The dust box of a cleaning robot is emptied by suction through a hole in its rear wall. We need the door for that hole.

Datum: the axis of a fixed 2 mm steel pin, level, 2.8 mm outside the wall. The hole is 26 mm wide and reaches from 4.3 to 23.8 mm below the pin. Outside it lies a tunnel, at its mouth 38 mm wide and reaching from 26.8 mm below the pin to 3.7 mm above. It narrows toward the box by 0.7° on every side, and the wall leans outward by 0.7° toward its top. The mouth is 16.4 mm outside the pin. From 19.9 mm outside the pin, the dock's rubber port carries the tunnel on at the same size. The robot may park up to 7 mm off centre. A torsion spring, 4 mm wide, sits in the middle of the pin and presses the door shut with 3 N mm, bearing 12 mm below the pin.

In use, the box is up to 4,000 Pa below the outside, and the door must keep dust in. When emptied, suction in the tunnel swings it outward. It should open 80°, stop there by itself and leave the way clear. Fluff and grit pass it. 50,000 a year.

Suction does the work both ways, so the door can be light. In use, 4,000 Pa on 26 × 19.5 mm presses it shut with 2 N. For emptying, about 420 Pa on the same area overcomes the spring.

I mould it in ABS as a plate 31 mm wide, 22.9 mm high and 1.6 mm thick. It overlaps the hole by 2.5 mm at the sides, 2 mm below and 1.4 mm above, and lies flat on the wall. It clears the tunnel's floor by 0.8 mm when shut and by 0.6 mm as it swings.

Two long knuckles run on the pin with a bore of 2.15 mm. They nearly fill the tunnel's width, so the door can't wander sideways, and the 4.8 mm between them takes the spring.

Two small ribs on the outer face meet the tunnel's roof at 80° and stop the door there. Its edge is then about 19.3 mm above the floor, nearly as high as the hole itself, so it doesn't throttle the air.

The open door reaches 25.1 mm out from the pin, which is 5.2 mm into the dock's port. A port of the tunnel's width leaves it just 3.5 mm to spare at each side. With the robot 7 mm off centre, the door would stop there against the rubber at 54° or sooner and leave 9 mm at most under its edge. The door can't be narrower, as it must cover the hole. So I ask the port's designer to widen the opening, and the root of its lip with it, to 48 mm over the first 6 mm. The outside must grow by as much to keep the wall, and there's room for that ahead of the dock's front panel. Half the door's width, 7 mm off centre and 0.3 mm of sideways play add up to 22.8 mm. Half the wider opening is 24 mm, so the door will then have 1.2 mm to spare and open its full 80° wherever the robot parks. The port must be widened before the door is made. With the port as it is, 3.5 mm less 0.3 mm of play leaves 3.2 mm, and the door opens fully only while the robot parks within that of centre. The model below draws only the door, not the wider port.

CAD program (CadQuery, mm):

```python
"""Discharge flap.

Origin on the pin's axis, in the middle of the door; x runs across the door, y up along the box's wall, z outward.
The constants for box, tunnel and pin are in the robot's coordinates: x rearward, z up from the floor.
"""

import math
import cadquery as cq

DRAFT = 0.7


def lean(height, draft=DRAFT):
    return abs(height) * math.tan(math.radians(draft))


GEAR_PIN = 2
BIN_FLAT = 146
BIN_TOP = 65
PORT_Z, PORT_HALF = (21.5, 52), 19            # the emptying tunnel
FLAP_HINGE, FLAP_OPEN, FLAP_HALF = (148.6, 48.3), 80, 15.5  # the open flap needs a dock port 48 wide over its first 6

FLAP_BACK = BIN_FLAT - lean(BIN_TOP - FLAP_HINGE[1]) - FLAP_HINGE[0]

face, swing, roof = FLAP_BACK + 1.6, math.radians(FLAP_OPEN - DRAFT), PORT_Z[1] - lean(10) - FLAP_HINGE[1]
horn = (-5, (roof + 5 * math.cos(swing)) / math.sin(swing))  # meets the tunnel's roof when the flap is open

bottom, top = PORT_Z[0] + 1 - FLAP_HINGE[1], -2.9
flap = (
    cq.Workplane("XY", origin=(0, (bottom + top) / 2, FLAP_BACK))
    .rect(2 * FLAP_HALF, top - bottom)
    .extrude(face - FLAP_BACK)
    .edges("|Z")
    .fillet(1.5)
)

stop_profile = (
    cq.Workplane("YZ")
    .polyline([(-13, face), (-1, face), (-1, 1.5), horn])
    .close()
    .extrude(20, both=True)
)

for side in (1, -1):
    inner = cq.Workplane("YZ", origin=(side * 2.4, 0, 0))
    barrel = inner.circle(4.6 / 2).extrude(side * (PORT_HALF - 0.45 - 2.4))
    web = (
        inner.polyline([(-5, FLAP_BACK + 1), (-2.9, FLAP_BACK + 1), (0, 0), (0, 2.3), (-5, face)])
        .close()
        .extrude(side * (FLAP_HALF - 2.4))
    )
    stop = (
        cq.Workplane("XY", origin=(side * (8 + 9.4) / 2, -7, face))
        .rect(9.4 - 8, 14)
        .extrude(horn[1] + 1 - face, taper=DRAFT)
        .intersect(stop_profile)
    )
    flap = flap.union(barrel).union(web).union(stop)

pin_hole = cq.Workplane("YZ").circle((GEAR_PIN + 0.15) / 2).extrude(20, both=True)

result = flap.cut(pin_hole)
```
